A band saw's column is a closed, tapering tube; you have its front and its outer side. Heights are from the floor, x runs toward the column, and y toward the operator.

- It stands on the base at z = 403 and ends under the roof at z = 1,817.3.
- The outer side leans from x = 256 at the foot to 213 at the top. The tube's rear is at y = 27 and its front at y = 158.
- A blade is slipped into the column from the front, so nothing may lie left of x = 144.
- The main switch sits in the front at x = 186, z = 1,143. Its body is 40 x 70 mm, with M4 screws 44 mm above and below.
- An M12 x 1 fuse holder goes in the outer side at y = 130, 670 mm up the slope.
- Four door hinges are welded to the front at x = 158.5.

The blade pulls 3.2 kN, 218 mm from the column's middle, where the column is 92 mm wide. Hands touch the rear corner and the blade opening. Yearly need: 3,000.

Front and outer side come from one sheet with a single fold, so the corner needs no seam. Laser cutting gives the tapered outline: the front is 112 mm wide at the foot and 69 mm at the top, while its left edge stays plumb at x = 144.

I use S235, 2.66 mm thick, which takes the welded hinges. As part of a 92 x 131 mm box with a section modulus of about 36,500 mm³, it sees 3,200 x 218 / 36,500 = 19 MPa in bending.

The switch opening is 42 x 72 mm, 1 mm clear all round the body. The M4 holes and the M12 x 1 hole are tapped in the sheet.

The edges at the rear corner and along the blade opening are broken 0.4 mm, since hands meet them.

The part in CadQuery (millimetres):

```python
"""Column front. The rear corner and the lip of the blade's slit have their edges broken."""

from math import atan2, cos, sin
import cadquery as cq

WALL_T = 2.66
EDGE_BREAK = 0.4  # on cut edges that a hand meets
BASE_Z = 403
THROAT_X = 134
WEB_X = 144
COLUMN_X_TOP, COLUMN_X_FOOT = 213, 256
COLUMN_Y = 27
FRONT_Y = 158
TOP_Z = 1820
WALL_TOP = TOP_Z - WALL_T
COLUMN_LEAN = atan2(COLUMN_X_FOOT - COLUMN_X_TOP, WALL_TOP - BASE_Z)
SWITCH_AT = (186, FRONT_Y, 1143)
SWITCH_SCREW = 44
FUSE_Y = 130
FUSE_RISE = 670
FUSE_D = 12

FOOT = (COLUMN_X_FOOT, 0, BASE_Z)
OUTWARD = (cos(COLUMN_LEAN), 0, sin(COLUMN_LEAN))
ALONG = (-sin(COLUMN_LEAN), 0, cos(COLUMN_LEAN))


def column_side():
    """The leaning outer face of the column; its y points to the front."""
    return cq.Plane(origin=FOOT, xDir=(sin(COLUMN_LEAN), 0, -cos(COLUMN_LEAN)), normal=OUTWARD)


def column_front_sheet():
    # the folded section, with its rear outer corner broken
    sheet = (
        cq.Workplane(cq.Plane(origin=FOOT, xDir=OUTWARD, normal=ALONG))
        .workplane(offset=-10)
        .moveTo(-WALL_T, COLUMN_Y)
        .lineTo(-EDGE_BREAK, COLUMN_Y)
        .lineTo(0, COLUMN_Y + EDGE_BREAK)
        .lineTo(0, FRONT_Y - 2 * WALL_T)
        .tangentArcPoint((-2 * WALL_T, FRONT_Y), relative=False)
        .lineTo(THROAT_X - COLUMN_X_FOOT, FRONT_Y)
        .lineTo(THROAT_X - COLUMN_X_FOOT, FRONT_Y - WALL_T)
        .lineTo(-2 * WALL_T, FRONT_Y - WALL_T)
        .tangentArcPoint((-WALL_T, FRONT_Y - 2 * WALL_T), relative=False)
        .close()
        .extrude(TOP_Z - BASE_Z + 20)
    )
    bounds = (
        cq.Workplane("XY")
        .box(COLUMN_X_FOOT + 1 - WEB_X, FRONT_Y + 1, WALL_TOP - BASE_Z, centered=False)
        .translate((WEB_X, 0, BASE_Z))
    )
    switch = (
        cq.Workplane("XZ", origin=SWITCH_AT)
        .rect(42, 72)
        .extrude(WALL_T)
    )
    switch_screws = (
        cq.Workplane("XZ", origin=SWITCH_AT)
        .pushPoints([(0, i * SWITCH_SCREW) for i in (-1, 1)])
        .circle(4 / 2)
        .extrude(WALL_T)
    )
    fuse = (
        cq.Workplane(column_side())
        .center(-FUSE_RISE, FUSE_Y)
        .circle(FUSE_D / 2)
        .extrude(-WALL_T)
    )
    return sheet.intersect(bounds).cut(switch).cut(switch_screws).cut(fuse)


result = column_front_sheet().edges("|Z").edges("<X").chamfer(EDGE_BREAK)
```
